- Carries a radio's tuning knob and drives a cord by friction. 20,000 a year.
- Datum: the cord's plane; distances run forwards from it.
- Cord: 0.5 mm braid, three wraps, pulling with up to 5 N. It drives a drum that measures 77 over the cord's middle. Wanted ratio: 14:1, over seven turns; the wraps walk one cord's width a turn.
- Bearing: a bush with a 6.00 bore, from 14.7 to 36.7. The spindle must not shift in it by more than 0.6.
- Knob: a 6 mm bore from 75.2 to 86.2, with an M4 set screw at 82.2.
- The knob may be pushed with 30 N, sideways or inwards, at 92.2.
- It has to turn smoothly for years without rust.

The ratio fixes the first size: 77 / 14 = 5.5 over the cord's middle, so the cord runs on a waist 5.0 in diameter. Three wraps and seven turns of walking need 10 x 0.5 = 5 mm; the waist is 7 wide. Behind it a full-diameter collar keeps the cord on.

The rest is plain 5.95 bar, which runs in the bush with 0.05 of play. I turn it from free-cutting steel 11SMnPb30. Blackening wouldn't keep rust off: it protects only under oil, and oil on the waist lets the cord slip. So the finish is chemical nickel, 0.008 thick, which protects dry. All sizes here hold after plating: the bar is turned to 5.934 first, and the clips' grooves are cut 0.766 wide.

Two grooves, 5 in diameter and 0.75 wide, take standard clips on both sides of the bush. End play is about 0.5 mm, and a push on the knob goes into the bush, not the cord.

The front groove is the weak section: 30 N x 55.3 mm / 12.3 mm³ = 135 MPa, under half the steel's yield.

A flat 10 long, 2.5 from the axis, takes the knob's screw, so its burr can't jam the bore. Both ends are chamfered.

CAD program (CadQuery, mm):

```python
"""Spindle, free-cutting steel with 0.008 of chemical nickel; all sizes hold after plating."""

import cadquery as cq

KNOB_Y = -4
NECK_L = 3
SHEET = 1.5
APRON_Y = 46
SHAFT_D, FLAT, RUN_FIT, END_PLAY = 6, 2.5, 0.05, 0.2  # 6 mm control shafts
BUSH_THREAD = 10
BUSH_BODY = 12
CORD_D = 0.5
WAIST_PD = 5.5
WAIST_W = 7  # three wraps, which walk one cord's width a turn
HUB_L = 16
CHAMFER = 0.5
GROOVE_D = 5
GROOVE_W = 0.75
SPINDLE_TAIL = 6
FLAT_L = 10
CORD_Y = APRON_Y + BUSH_BODY + END_PLAY + HUB_L
SHAFT_END_Y = KNOB_Y + NECK_L - FLAT_L
SPINDLE_L = CORD_Y - SHAFT_END_Y
SPINDLE_GROOVES = [CORD_Y - APRON_Y - SHEET + z for z in (-BUSH_BODY - END_PLAY - GROOVE_W, BUSH_THREAD + END_PLAY)]


def flat(z0, z1):
    """The flat on which a set screw bears."""
    return cq.Workplane("XY", origin=(0, -FLAT - 1, z0)).rect(SHAFT_D, 2).extrude(z1 - z0)


def make_ring(outer, inner, thickness, z0):
    return cq.Workplane("XY", origin=(0, 0, z0)).circle(outer / 2).circle(inner / 2).extrude(thickness)


spindle = (
    cq.Workplane("XY", origin=(0, 0, -SPINDLE_TAIL))
    .circle((SHAFT_D - RUN_FIT) / 2)
    .extrude(SPINDLE_L + SPINDLE_TAIL)
    .edges("%CIRCLE")
    .chamfer(CHAMFER)
)
# the waist that the cord is wrapped round
spindle = spindle.cut(make_ring(SHAFT_D, WAIST_PD - CORD_D, WAIST_W, -WAIST_W / 2))
for z in SPINDLE_GROOVES:
    spindle = spindle.cut(make_ring(SHAFT_D, GROOVE_D, GROOVE_W, z))
spindle = spindle.cut(flat(SPINDLE_L - FLAT_L, SPINDLE_L))

result = spindle
```
